- Seat for a small rubber disc that holds vacuum in a gripper when its ejector stops. Two per gripper, 3,000 a year.
- Datum: roof of the vacuum chamber, z = 0, z up into the bore.
- Bore: 9.5 mm, 3 mm deep, with a lead-in 10.5 mm across at its mouth and 0.3 mm deep. Above it is a room of 9.3 mm, where the 7 mm disc lies on the seat at z = 3.
- Below: a fixed rim at z = -1 covers one side, from 2.7 mm off the bore's axis outwards. The chamber's wall is 5.7 mm from the axis; the next seat's axis is 13 mm away.
- Air passes upwards through a port of 5 mm. With the ejector off, up to 0.85 bar presses the seat down.
- Must seal in its bore with an O-ring 7.5 × 1, and come out by hand so that the disc can be changed. Air carries fine dust.

If the disc is to be changed, the seat cannot be pressed in. I let it slide, 9.45 mm in the 9.5 mm bore, and seal it with the O-ring in a 7.9 mm groove, squeezed by 20%.

A brim 11 mm across and 0.9 mm thick stops it. Inside its chamfer the brim's flat is 10.4 mm across, a little less than the lead-in's mouth, so it stops 0.03 mm inside the lead-in and not on the chamber's roof, which does no harm. The rim below then keeps it, with 0.13 mm of play. The vacuum presses it down with 0.085 × π/4 × 9.5² = 6 N, which the rim takes easily. But the rim bears on one side only, so the seat also tips until its bore holds it: its guide ends 2.2 mm up, and less the lead-in and what the far side sinks, 2.2 - 0.3 - 0.3 = 1.6 mm of it still guides. 0.05 mm of play over that length gives 0.031 rad, or 1.8°. The brim's far edge then hangs 0.1 + 0.031 × (2.7 + 5.5) = 0.35 mm low. The middle of the O-ring's cord is there still 0.5 + 0.5 - 0.35 = 0.65 mm up the bore, in its straight part above the 0.3 mm lead-in, and the loose disc tips with its lip, so both still seal. With the rim removed, a blade under the brim's chamfered edge lifts the seat out.

The disc meets a raised lip, 5 mm inside and 6.4 mm outside. Such a narrow ring gives dust little to lie on and lets a light pressure seal. The 5 mm hole matches the port and stays clear of the rim.

It is turned complete in C360 brass, which gives the lip a clean edge and does not corrode.

CAD program (FreeCAD, mm):

```python
"""Check seat."""

import FreeCAD as App
import Part
from FreeCAD import Vector

EDGE = 0.5  # height of the raised lip
PLAY = 0.05  # on the diameter of pilots and sliding fits
CHECK_D = 9.5
CHECK_PORT = 5
SEAT_H, SEAT_BRIM_D, SEAT_BRIM_T = 3, 11, 0.9  # the check seats slide in on O-rings; the rim below keeps them, and a blade lifts them by the brim
SEAT_GROOVE = (CHECK_D - 1.6, 0.5, 1.8)
DISC_D = 7


def fit(bore):
    return (bore - PLAY) / 2


def land(r, z0, z1, c0=0.0, c1=0.0):
    """One diameter from z0 to z1, with a chamfer at either end; in a bore the chamfers are negative."""
    return [*([(r - c0, z0)] if c0 else []), (r, z0 + abs(c0)), (r, z1 - abs(c1)), *([(r - c1, z1)] if c1 else [])]


SEAT_OUT = land(SEAT_BRIM_D / 2, -SEAT_BRIM_T, 0, 0, 0.3) + land(fit(CHECK_D), 0, SEAT_H - EDGE, 0, 0.3) + [(DISC_D / 2, SEAT_H - EDGE), (DISC_D / 2 - 0.3, SEAT_H)]


def half_section(outside, inside):
    points = [Vector(r, 0, z) for r, z in outside + inside[::-1]]
    return Part.Face(Part.makePolygon(points + points[:1]))


def groove_section(d, z0, z1, to_d=100):
    return half_section([(max(d, to_d) / 2, z0), (max(d, to_d) / 2, z1)], [(min(d, to_d) / 2, z0), (min(d, to_d) / 2, z1)])


seat = half_section(SEAT_OUT, land(CHECK_PORT / 2, -SEAT_BRIM_T, SEAT_H)).revolve(Vector(0, 0, 0), Vector(0, 0, 1), 360)
groove = groove_section(*SEAT_GROOVE).revolve(Vector(0, 0, 0), Vector(0, 0, 1), 360)

result = seat.cut(groove)
Part.show(result)
```
